Design the hinge pin of a humanoid robot's knee, which bends through 130 degrees at every squat. Measured from the leg's middle plane, the shin's hub reaches 32.3 mm to either side, has a 20 mm bore and carries the pin round with it. Beyond the hub, from 32.5 to 44 mm, the thigh holds a PTFE-lined bush of 20 mm bore on each side. Caps close the ends and leave room out to 44.6 mm. The link that drives the knee pulls off centre, so the outer bush takes up to 7 kN and the inner one far less. Nobody greases this joint. With two knees to a robot, 100 pins are needed a year.

A dry PTFE lining lasts only on a hard, smooth partner, so the pin is turned from 16MnCr5, case-hardened and ground over its whole length. One diameter of 20 mm serves both the press fit in the hub and the running fit in the bushes.

The pin is 88 mm long and ends flush with the bushes, so all their width carries but 0.5 mm at its chamfer and 0.5 mm at each bush's own, next to the hub. The outer one then sees 7 kN / (20 x 10.5 mm) = 33 MPa.

The pin bends where it leaves the hub, 6 mm from the middle of the bush: 42 N m. I bore it to 15 mm, which leaves a section modulus of 537 mm³ and a stress of about 80 MPa. That is low for this steel. The bore takes more than half the weight out of a part that swings with the leg. Chamfers of 0.5 mm lead the pin through hub and bushes without scraping the lining.

The part in OpenSCAD (millimetres):

```openscad
// Knee pin.

$fn = 96;

LEAD = 0.5;  // lead-in chamfer

KNEE_BUSH = [20, 23, 11.5, 30, 1.5];
CHEEK = [36, 44];
KNEE_PIN_BORE = 15;
stock = 0;

d = KNEE_BUSH[0] + stock;
half = CHEEK[1];
lead = LEAD + stock / 2;
bore_lead = 0.3;

// A tube about z, from -half to half, chamfered at both ends inside and out.
module pin() {
    r = d / 2;
    bore_r = KNEE_PIN_BORE / 2;
    rotate_extrude()
        polygon([
            [bore_r, -half + bore_lead],
            [bore_r + bore_lead, -half],
            [r - lead, -half],
            [r, -half + lead],
            [r, half - lead],
            [r - lead, half],
            [bore_r + bore_lead, half],
            [bore_r, half - bore_lead]
        ]);
}

pin();
```
